This wheel lifts the chain of a 2 t, two-fall hoist. Distances run from the chain's middle plane, plus toward the front.

- Chain: 8 × 24 mm, links 26.4 mm wide. One turn passes 240 mm.
- Pull: 9.8 kN; 14.1 kN, or 540 N m, when the overload clutch slips.
- Chain guide: leaves 89 mm diameter and ±20 mm. A 6 mm stripper in the middle plane reaches to 24 mm from the axis.
- Bearings: two 6008 (40 × 68 × 15), from 25 to 40 mm on either side.
- Oil seal on 40 mm diameter: 41 to 48 mm.
- Driving gear: 50 to 80 mm, spline 38 × 1, held endways.
- The motor's shaft, up to 15 mm thick, runs through the wheel at its own speed. Its 24 mm coupling enters from the rear to −23.3 mm. Its seal, 15 × 26 × 7, sits in the wheel's front end, from 77.5 mm.
- Yearly quantity: 3,000.

Two links take 48 mm of chain, so 240 mm a turn means five pockets. The links press and slide in them under load, hence 20MnCr5, case-hardened. The blank is upset-forged, because the wheel is much thicker than its shaft ends. Turning, pocket milling and splining follow, and the seats are ground.

Each pocket is 42 × 27 mm at its floor, for a link of 40 × 26.4 mm. The links between stand in a groove 9.2 mm wide. Its floor, 46 mm in diameter, clears the stripper by 1 mm. The teeth reach 85 mm diameter, 2 mm inside the guide.

Wheel and shaft are one piece, so torque passes from spline to pockets without another joint. The 17 mm bore clears the motor's shaft by at least 1 mm. It opens to 26 mm at the rear for the coupling, and at the front for the seal.

The weakest section under torque is the neck behind the spline, 33.1 mm outside and 17 mm inside: 540,000 / 6,625 mm³ = 82 MPa.

The model, in CadQuery:

```python
"""Load wheel."""

from math import acos, cos, pi, radians, sin, sqrt, tan
import cadquery as cq

JOINT = 80


def spline_shaft(size, module):
    """Shaft of a hobbed involute spline; the play comes off the shaft."""
    count = round(size / module) - 2
    return dict(module=module, count=count, angle=25, addendum=1, dedendum=1.25, backlash=0.05)


SEAT_PRESS = 0.012
BIG_SPLINE = spline_shaft(38, 1)
WHEEL_BEARING = 25
LOAD_GEAR_BACK = 50
WHEEL_END = 84.5
COUPLING_BACK, SMALL_NECK, SMALL_SPLINE_L, PAD_T, BIG_NECK = -68, 9, 12, 3, 13
PAD_BACK = COUPLING_BACK + SMALL_NECK + SMALL_SPLINE_L
PAD_FRONT = PAD_BACK + PAD_T
COUPLING_FRONT = PAD_FRONT + SMALL_SPLINE_L + SMALL_NECK
WIRE, PITCH, LINK_W, POCKETS, CHAIN_R = 8, 24, 26.4, 5, 39
WHEEL_D = 85
CHAIN_GROOVE, POCKET_SIZE, POCKET_R, POCKET_FLARE = (46, 9.2), (PITCH + 2 * WIRE + 2, LINK_W + 0.6), 4, 8  # for EN 818-7 chain
POCKET_FLOOR = sqrt(CHAIN_R ** 2 - ((PITCH + WIRE) / 2) ** 2) - WIRE / 2 - 0.03
GUIDE_T = 20


def outline(*corners):
    """A polygon from corners (x, y), (x, y, radius) or (x, y, -chamfer)."""
    points = [c[:2] for c in corners]
    shape = cq.Sketch().polygon(points + points[:1])
    for x, y, size in (c for c in corners if len(c) == 3):
        corner = shape.reset().vertices(cq.selectors.NearestToPointSelector((x, y, 0)))
        shape = corner.fillet(size) if size > 0 else corner.chamfer(-size)
    return shape.reset()


def turned(*corners):
    """Revolves an outline of (radius, z) about Z."""
    return cq.Workplane("XZ").placeSketch(outline(*corners)).revolve(360, (0, 0, 0), (0, 1, 0))


def groove(d, start, width):
    """A circlip or seal groove with its floor at the diameter d."""
    mouth = d / 2 + 3
    return turned((d / 2, start), (mouth, start), (mouth, start + width), (d / 2, start + width))


def relief(d, shoulder, side):
    """The corners of a DIN 509 E undercut, for a ground seat on that side of its shoulder."""
    return [(d / 2 - 0.3, shoulder, 0.6), (d / 2 - 0.3, shoulder + 1.4 * side), (d / 2, shoulder + 2.5 * side)][::side]


def pitch_r(gear):
    return gear["module"] * gear["count"] / 2


def tip_r(gear):
    return pitch_r(gear) + gear["module"] * gear["addendum"]


def root_r(gear):
    return pitch_r(gear) - gear["module"] * gear["dedendum"]


def flank(gear, shares):
    """Radius and half angle of an involute tooth, at those shares of its height."""
    alpha = radians(gear["angle"])
    base = pitch_r(gear) * cos(alpha)
    foot = max(base, root_r(gear))
    at_base = pi / 2 / gear["count"] - gear["backlash"] / pitch_r(gear) / 2 + tan(alpha) - alpha
    return [(r, at_base - tan(acos(base / r)) + acos(base / r)) for r in (foot + (tip_r(gear) - foot) * share for share in shares)]


def polar(r, a):
    return (r * cos(a), r * sin(a))


def gear_section(plane, gear):
    """A tooth points along X."""
    side, root, step = flank(gear, (0, 0.12, 0.35, 0.65, 1)), root_r(gear), 2 * pi / gear["count"]
    (foot, wide), (tip, narrow) = side[0], side[-1]
    section = plane.moveTo(*polar(foot, -wide))
    for k in range(gear["count"]):
        mid = step * k
        section = (
            section
            .spline([polar(r, mid - half) for r, half in side[1:]], includeCurrent=True)
            .threePointArc(polar(tip, mid), polar(tip, mid + narrow))
            .spline([polar(r, mid + half) for r, half in side[-2::-1]], includeCurrent=True)
            .threePointArc(polar(root, mid + step / 2), polar(root, mid + step - wide))
        )
    return section.close()


def splines(gear, start, end):
    """The gaps of a spline, to cut into a turned shaft."""
    blank = cq.Workplane("XY", origin=(0, 0, start)).circle(tip_r(gear) + 0.5)
    return gear_section(blank, dict(gear, addendum=gear["addendum"] + 0.1)).extrude(end - start)


def chain_pockets(body):
    """Flat links lie in the pockets, upright ones in the groove. The first pocket looks along X."""
    body = body.cut(turned(
        (CHAIN_GROOVE[0] / 2, -CHAIN_GROOVE[1] / 2, 2), (WHEEL_D, -CHAIN_GROOVE[1] / 2),
        (WHEEL_D, CHAIN_GROOVE[1] / 2), (CHAIN_GROOVE[0] / 2, CHAIN_GROOVE[1] / 2, 2)))
    flare = 2 * 14 * tan(radians(POCKET_FLARE))
    pocket = (
        cq.Workplane(cq.Plane(origin=(POCKET_FLOOR + 14, 0, 0), xDir=(0, 1, 0), normal=(-1, 0, 0)))
        .slot2D(POCKET_SIZE[0] + flare, POCKET_SIZE[1] + flare)
        .extrude(14, taper=POCKET_FLARE)
        .faces("<X").edges().fillet(POCKET_R)
    )
    for k in range(POCKETS):
        body = body.cut(pocket.rotate((0, 0, 0), (0, 0, 1), 360 * k / POCKETS))
    return body


WHEEL_BACK_END, WHEEL_BORE, WHEEL_GROOVE = -WHEEL_BEARING - 15, 17, (36, JOINT, 1.85)  # DIN 471 38
LOAD_WHEEL = [  # shaft seats 6008
    (13, WHEEL_BACK_END, -1), ((40 + SEAT_PRESS) / 2, WHEEL_BACK_END, -1), *relief(40 + SEAT_PRESS, -WHEEL_BEARING, -1), (24, -WHEEL_BEARING, -0.5),
    (24, 1 - GUIDE_T, 2), (WHEEL_D / 2, 1 - GUIDE_T, -1), (WHEEL_D / 2, GUIDE_T - 1, -1), (24, GUIDE_T - 1, 2), (24, WHEEL_BEARING, -0.5), *relief(40 + SEAT_PRESS, WHEEL_BEARING, 1),
    ((40 + SEAT_PRESS) / 2, LOAD_GEAR_BACK - 1.5), (19.5, LOAD_GEAR_BACK), (root_r(BIG_SPLINE) - 0.2, LOAD_GEAR_BACK, 0.8), (root_r(BIG_SPLINE) - 0.2, LOAD_GEAR_BACK + BIG_NECK - 3),
    (tip_r(BIG_SPLINE), LOAD_GEAR_BACK + BIG_NECK), (tip_r(BIG_SPLINE), WHEEL_END, -0.8), (13, WHEEL_END, -0.6), (13, WHEEL_END - 7.5, 0.5), (WHEEL_BORE / 2, WHEEL_END - 7.5),
    (WHEEL_BORE / 2, COUPLING_FRONT + 3), (13, COUPLING_FRONT + 3, 0.8)]

part = turned(*LOAD_WHEEL).cut(groove(*WHEEL_GROOVE))
part = chain_pockets(part)
part = part.cut(splines(BIG_SPLINE, LOAD_GEAR_BACK + 2, WHEEL_END))

result = part
```
